Driven axle of a small pipe robot, with a wheel at each end. It carries 25 N m, 40 N m at peak, at 33 rpm. The ends are wet; the middle runs in grease. Three a year.

From the robot's centre plane, x to the right:
- Ball bearings 17 × 30 × 7 at x ±40 to ±47, with lip seals outside them on the same 17 mm diameter. The inner rings may be touched up to 21.2 mm.
- A spur gear with its sleeve, x −40 to −23, and a mitre gear, x −23 to −8. Both have 20 mm bores and 6 mm keyways. The mitre gear's thrust must be held.
- Wheel hubs with 15 mm bores and 5 mm keyways. Each bears inward on a 1 mm shim that lies at x ±58.
- A spigot enters each hub from outside as far as x ±78. An M6 screw through it reaches x ±65 and must find thread in the axle.

Every fit is round and on one axis, so the axle is turned from 303 stainless, which also stands the wet under the seals. The keyseats are milled afterwards.

Both gears must go on from the left. A 24 mm collar runs from x −8 to the right bearing; the gears are pushed against it and the left bearing closes the stack. One 28 mm key drives both. A 1.5 mm chamfer brings the collar down to 21 mm at the bearing, so it touches the inner ring only.

The 17 mm journals reach x ±58 and end in the shoulder for the wheel's shim. The shim needs that face, so its corner has a chamfer of only 0.2 mm, which would cut the seals' lips as they are pushed on from the ends. Fit them over a thin sleeve on the 15 mm seat, tapered outside up to 17 mm at the shoulder. The 15 mm seats stop at 77.5, half a millimetre short of the spigot, so the M6 screw clamps the hub and not the axle's end.

The wheel seat is the weakest section. Taken as 12 mm under its keyway, with the 6 mm thread inside, the full 40 N m gives 16 × 40,000 / (π × 12³ × (1 − 0.5⁴)) = 126 MPa in shear. Annealed 303 yields at about 240 MPa in tension, so at 0.577 × 240 = 138 MPa in shear: the seat holds the peak, but with only a tenth to spare.

The part in build123d (millimetres):

```python
"""Rear axle. Its length lies along z, which is the brief's x: from the robot's centre plane to the right."""

from collections import namedtuple
from build123d import *

RIGHT = (1, 0, 0)
AHEAD = (0, 1, 0)
UP = (0, 0, 1)
HIGH = (Align.CENTER, Align.CENTER, Align.MAX)
CUT = Mode.SUBTRACT


def at(point, way=UP, toward=None):
    """A place whose z points along way and whose x points along toward."""
    toward = toward or (AHEAD if abs(Vector(way).normalized().X) > 0.1 else RIGHT)
    return Location(Plane(origin=point, x_dir=toward, z_dir=way))


Screws = namedtuple("Screws", "head m length grip places sink", defaults=[0])
PITCH = {2: 0.4, 2.5: 0.45, 3: 0.5, 4: 0.7, 5: 0.8, 6: 1, 7: 1, 8: 1.25, 12: 1.5, 16: 1.5, 20: 1.5, 24: 1.5, 30: 1}
LEAD_IN = 0.5  # chamfer of seats, spigots and shaft ends
SLIP = 0.02
Bearing = namedtuple("Bearing", "bore outside width")
B6903 = Bearing(17, 30, 7)
HALF = 50  # half the housing's width
HUB_BACK = 8
SHAFT_D = 15
SHAFT_END = 27.5
KEY_W = 5
KEY_L = 16
KEY_DEEP = 3
SHIM_W = 1
HUB_SEAT = HUB_BACK + SHIM_W
KEY_AT = (HUB_SEAT + SHAFT_END) / 2
FACE = 14
STUB_END = 60
STUB_SCREW = Screws("cap", 6, 45, STUB_END - SHAFT_END, [Pos(0, 0, STUB_END)])
WALL = 12
ROOM_HALF = HALF - WALL
AXLE_D, AXLE_COLLAR, AXLE_SHOULDER, AXLE_KEY_W, AXLE_KEY_DEEP = 20, 24, 40, 6, 3.5
TRAIN_X = -ROOM_HALF + 1  # the gear row lies along the left wall
BEVEL_BACK = 33
BEVEL_FRONT = 18
MOTOR_X = TRAIN_X + FACE + BEVEL_BACK
AXLE_KEYS = {"rear": (28, -24), "front": (14, -31)}  # length, middle


def outline(plane, *corners, finish=fillet):
    """A polygon; a third number rounds that corner."""
    points = [corner[:2] for corner in corners]
    clockwise = sum(a[0] * b[1] - b[0] * a[1] for a, b in zip(points, points[1:] + points[:1])) < 0
    with BuildSketch(plane) as sketch:
        Polygon(*(points[::-1] if clockwise else points), align=None)
        for corner in corners:
            if len(corner) == 3 and corner[2]:
                finish(sketch.vertices().sort_by_distance((*corner[:2], 0))[0], corner[2])
    return sketch.sketch


def half_section(*corners):
    """The section of a turned piece as (radius, z); a third number chamfers that corner."""
    return outline(Plane.XZ, *corners, finish=chamfer)


def drilled(places, d, depth):
    with Locations(*places):
        Cylinder(d / 2, depth, align=HIGH, mode=CUT)


def tapped(places, m, depth, blind=True):
    """A thread at its major diameter; a blind one has the tap drill's run-on under it."""
    drilled(places, m, depth)
    if blind:
        drilled(places, m - PITCH[m], depth + 1.6 * PITCH[m])


def mouths(screws, frame=Location()):
    return [frame * place * Pos(0, 0, -screws.grip) for place in screws.places]


def tap_for(screws, frame=Location(), through=0):
    tapped(mouths(screws, frame), screws.m, through or screws.length - screws.grip + 1.6 * PITCH[screws.m], blind=not through)


def keyseat(place, length, width, depth):
    with BuildSketch(Plane(place)) as slot:
        SlotOverall(length, width)
    extrude(slot.sketch, amount=-depth, mode=CUT)


def key_place(z, shaft_d):
    """On the shaft's crown, with x along the shaft."""
    return at((shaft_d / 2, 0, z), RIGHT, UP)


which = "rear"
collar_from = MOTOR_X - BEVEL_FRONT

slip, journal, seat_r = (SHAFT_D - SLIP) / 2, B6903.bore / 2, (AXLE_D - SLIP) / 2
end = [(journal, AXLE_SHOULDER), (journal, HALF + HUB_BACK, 0.2), (slip, HALF + HUB_BACK), (slip, HALF + SHAFT_END, LEAD_IN), (0, HALF + SHAFT_END)]
length, middle = AXLE_KEYS[which]
with BuildPart() as shaft:
    revolve(half_section(*[(r, -z, *rest) for r, z, *rest in end[::-1]], (seat_r, -AXLE_SHOULDER, LEAD_IN), (seat_r, collar_from), (AXLE_COLLAR / 2, collar_from), (AXLE_COLLAR / 2, AXLE_SHOULDER, 1.5), *end), Axis.Z)
    keyseat(key_place(middle, AXLE_D), length, AXLE_KEY_W, AXLE_KEY_DEEP)
    for side in (1, -1):
        keyseat(key_place(side * (HALF + KEY_AT), SHAFT_D), KEY_L, KEY_W, KEY_DEEP)
        tap_for(STUB_SCREW, at((0, 0, side * HALF), (0, 0, side)))

result = shaft.part
```
